A hanger must swing freely on a bolted pivot between two lugs of a mower deck. The bush to be designed carries it and keeps the bolt from pinching the lugs together.

Along the pivot, from the outer lug's inner face:
- Outer lug: hole 10.3 mm, for an M10 bolt.
- Gap: 12.5 mm, in which the hanger, 9.5 mm thick, hangs with an eye of 14.3 mm.
- Inner lug: 6.35 mm thick, with an eye of 14.4 mm. The bush enters through it once the hanger is in place.
- An M10 lock nut, 16 mm across flats, closes the stack.
- Load from the hanger: 1,900 N with shocks; slow swinging only.
- Wet and gritty. 1,200 a year.

The bolt has to clamp something solid, and that should be the bush and not the lugs. So I make it 19.4 mm long: gap plus inner lug plus 0.5 mm. The nut then bears on the bush's end and stays off the inner lug, and the hanger keeps its side play.

At 14 mm outside it slides through the inner lug's eye and leaves the hanger 0.3 mm to turn. The inner lug supports it, so it isn't left hanging on the bolt. The bore is 10.2 mm for the M10.

The hanger presses with 1,900 / (14 × 9.5) = 14 MPa. For slow, rare movement, plain S235 with zinc plating is enough.

It isn't enough for a fully tightened bolt. An M10 of class 8.8 at its usual 48 N m pulls about 24 kN, and on the bush's section of 72 mm² that is 333 MPa, where S235 yields at 235. The bush would be squashed, and the nut could reach the inner lug. So I limit the nut to 15 N m, and the assembly drawing must say so: that gives 7.5 kN on dry threads and about 10.7 kN on oiled ones, or 218 MPa on the 49 mm² that the chamfers leave at each end. The lock nut holds at that torque too. The model below notes this limit beside the bush's length.

It is turned from tube, with 0.3 mm chamfers at both ends so that it enters the eyes easily.

The model, in build123d:

```python
"""Lug bush."""

import math
from build123d import *

T6 = 6.35
T10 = 9.53
HANGER_BUSH_D = 14
LUG_GAP = T10 + 3  # the hanger drops freely between the deck's lugs; its bush goes in afterwards, through the inner one
LUG_BUSH_LEN = LUG_GAP + T6 + 0.5


def outline(*corners):
    """A face through corners (x, y), or (x, y, radius) where it is rounded."""
    points = [Vector(*c[:2]) for c in corners]
    if sum(a.cross(b).Z for a, b in zip(points, points[1:] + points[:1])) < 0:
        return outline(*corners[::-1])
    ends, edges = [], []
    for k, (at, corner) in enumerate(zip(points, corners)):
        back, on = (points[k - 1] - at).normalized(), (points[(k + 1) % len(points)] - at).normalized()
        r, half = (corner[2] if len(corner) > 2 else 0), math.radians(back.get_angle(on)) / 2
        reach = r / math.tan(half)
        ends.append((at + back * reach, at + (back + on).normalized() * (r / math.sin(half) - r) if r else None, at + on * reach))
    for (a, middle, b), following in zip(ends, ends[1:] + ends[:1]):
        if middle is not None:
            edges.append(Edge.make_three_point_arc(a, middle, b))
        if (following[0] - b).length > 1e-6:
            edges.append(Edge.make_line(b, following[0]))
    return Face(Wire(edges))


def section(profile):
    """The half section (radius, z) of a round piece, ready to revolve."""
    return Plane.XZ * outline(*profile)


def ring(outside, bore, z0, z1, edge=0.5):
    a, b = bore / 2, outside / 2
    return [(a + edge, z0), (b - edge, z0), (b, z0 + edge), (b, z1 - edge), (b - edge, z1), (a + edge, z1), (a, z1 - edge), (a, z0 + edge)]


outside = HANGER_BUSH_D
shaft = 10
length = LUG_BUSH_LEN  # clamped by an M10 lock nut at 15 N m at most; the bolt's usual 48 N m would squash it

with BuildPart() as collar:
    revolve(section(ring(outside, shaft + 0.2, 0, length, 0.3)))

result = collar.part
```
